On the right side of a robot's body, this piece ties the formed ABS front shell to a cross bar and keeps the back shell's edge in line with it. Take the 4.5 mm screw hole in the bar, at the bar's front face, as datum. The bar is 5 mm thick and 36 mm high, and ends 9 mm outboard of the hole. The shells' inner surface runs about 23 mm outboard of the hole and leans inwards by some 10 degrees going up. Front and back shell meet 25 mm behind the datum, with a gap of 1 mm. The back shell slides on from behind and comes off for service, while the front shell stays on this piece. The screw is driven from behind the bar. A side push of 80 N may land on the joint. 200 a year.

The shape follows a curved shell and is needed only 200 times a year, so it is printed, in the shell's own ABS for a sound bond.

The main block lies on the front of the bar, 22 mm deep and 30 mm high. It has a 5 mm hole, 11 mm deep, for an M4 heat-set insert, because a thread cut in ABS would wear with repeated service. Its outer face follows the shell with 0.1 mm left for glue.

A tail passes the bar's end with 1 mm to spare and runs 14 mm beyond the shells' parting. Behind the parting it is set back to leave 0.8 mm of play, so the back shell slides over it and can't be pushed in far. The tail is about 13 mm thick; 80 N near its end gives roughly 3.5 MPa. The lug is printed lying flat, so that the layers run unbroken from the screw into the tail.

The model, in CadQuery:

```python
"""Right hip lug, where it stands in the robot: x to the robot's left, y to its back, z up from the floor.
The datum, the bar's screw hole at its front face, is at (-160, 80, 530)."""

import math
import cadquery as cq

SIDES = (1, -1)  # left, right
WALL = 3  # after forming
SEAM = 1  # gap between shells
BOND = 0.1  # glue line
LAP, LAP_L = 0.8, 14  # play and reach where one shell slides under another
BODY_DRAFT = 2
SPINE_Y = 105  # column, neck and head, and the parting of front and back
BODY_ROWS = [
    (150, 188, -172, 252, 3.0), (260, 199, -186, 252, 3.0), (350, 203, -189, 251, 3.0), (450, 198, -169, 250, 3.0),
    (550, 183, -137, 247, 3.0), (650, 158, -100, 238, 2.9), (720, 140, -60, 229, 2.8), (780, 134, -18, 226, 2.7),
    (850, 138, 4, 232, 2.6), (920, 132, 8, 231, 2.5), (980, 116, 15, 218, 2.4), (1020, 99, 22, 202, 2.2),
    (1062, 76, 30, 181, 2.0), (1090, 59, 36, 165, 2.0)]
COLUMN_D = 40
COLUMN_FRONT = SPINE_Y - COLUMN_D / 2
BAR_T = 5
LUG = (10, 22, 30)
BARS = {"hip": (530, 160), "waist": (730, 112), "rib": (800, 112), "chest": (910, 112)}  # height, and x of the lugs' screws
BAR_END = 9  # beyond those screws


def body_row(z):
    """Half width, front, back and fullness at a height, on a smooth curve through BODY_ROWS."""
    k = min(max(sum(r[0] <= z for r in BODY_ROWS) - 1, 0), len(BODY_ROWS) - 2)
    before, a, b, after = (BODY_ROWS[min(max(i, 0), len(BODY_ROWS) - 1)] for i in range(k - 1, k + 3))
    step = b[0] - a[0]
    t = (z - a[0]) / step
    rate = lambda p, q, i: step * (q[i] - p[i]) / (q[0] - p[0])
    return [(1 + 2 * t) * (1 - t) ** 2 * a[i] + t * (1 - t) ** 2 * rate(before, b, i) + t * t * (3 - 2 * t) * b[i]
            + t * t * (t - 1) * rate(a, after, i) for i in range(1, 5)]


def skin_point(z, turn):
    """A point of the body's outside; turn is 0 at the left seam, 90 in front and -90 behind."""
    half, front, back, n = body_row(z)
    c, s = math.cos(math.radians(turn)), math.sin(math.radians(turn))
    swell = (abs(c) ** n + abs(s) ** n) ** (-1 / n)
    y = -s * swell * (SPINE_Y - front if s > 0 else back - SPINE_Y)
    return cq.Vector((half - abs(y) * math.tan(math.radians(BODY_DRAFT))) * c * swell, SPINE_Y + y, z)


def skin_normal(z, turn):
    across = skin_point(z, turn - 0.01) - skin_point(z, turn + 0.01)
    return across.cross(skin_point(z + 0.5, turn) - skin_point(z - 0.5, turn)).normalized()


def skin_section(z, inset):
    halves = []
    for way in SIDES:
        points = []
        for k in range(25):
            turn = way * min(max(7.5 * k, 0.02), 179.98)
            normal = skin_normal(z, turn)
            level = cq.Vector(normal.x, normal.y, 0)
            p = skin_point(z, turn) - level * (inset / level.Length ** 2)
            points.append(p if 0 < k < 24 else cq.Vector(math.copysign(body_row(z)[0] - inset / abs(normal.x), normal.x), SPINE_Y, z))
        halves.append(points)
    halves[1][0], halves[1][-1] = halves[0][0], halves[0][-1]
    return cq.Wire.assembleEdges([cq.Edge.makeSpline(points, parameters=list(range(25))) for points in halves])


def body(inset):
    """Body and chest as one solid, this far under the outside."""
    low, high = BODY_ROWS[0][0], BODY_ROWS[-1][0]
    lofted = cq.Solid.makeLoft([skin_section(low + (high - low) * k / 31, inset) for k in range(32)])
    return cq.Workplane(obj=lofted)


level = "hip"
side = -1

(z, x), (inside, depth, height) = BARS[level], LUG
back, tail, end = COLUMN_FRONT - BAR_T, x + BAR_END + 1, SPINE_Y + LAP_L
seam_front = SPINE_Y - SEAM / 2

# the cut that sets the tail back
setback = (
    cq.Workplane("XY", origin=(side * (x + 400) / 2, (seam_front + end + 1) / 2, z))
    .box(400 - x, end + 1 - seam_front, 2 * height)
    .cut(body(WALL + LAP))
)

screw_hole = cq.Workplane("XZ", origin=(side * x, back, z)).circle(2.5).extrude(11)  # M4 heat-set insert

lug = (
    cq.Workplane("XY", origin=(0, 0, z))
    .polyline([(side * u, v) for u, v in ((x - inside, back - depth), (220, back - depth), (220, end), (tail, end), (tail, back), (x - inside, back))])
    .close()
    .extrude(height / 2, both=True)
    .intersect(body(WALL + BOND))
    .cut(setback)
    .cut(screw_hole)
)

result = lug
```
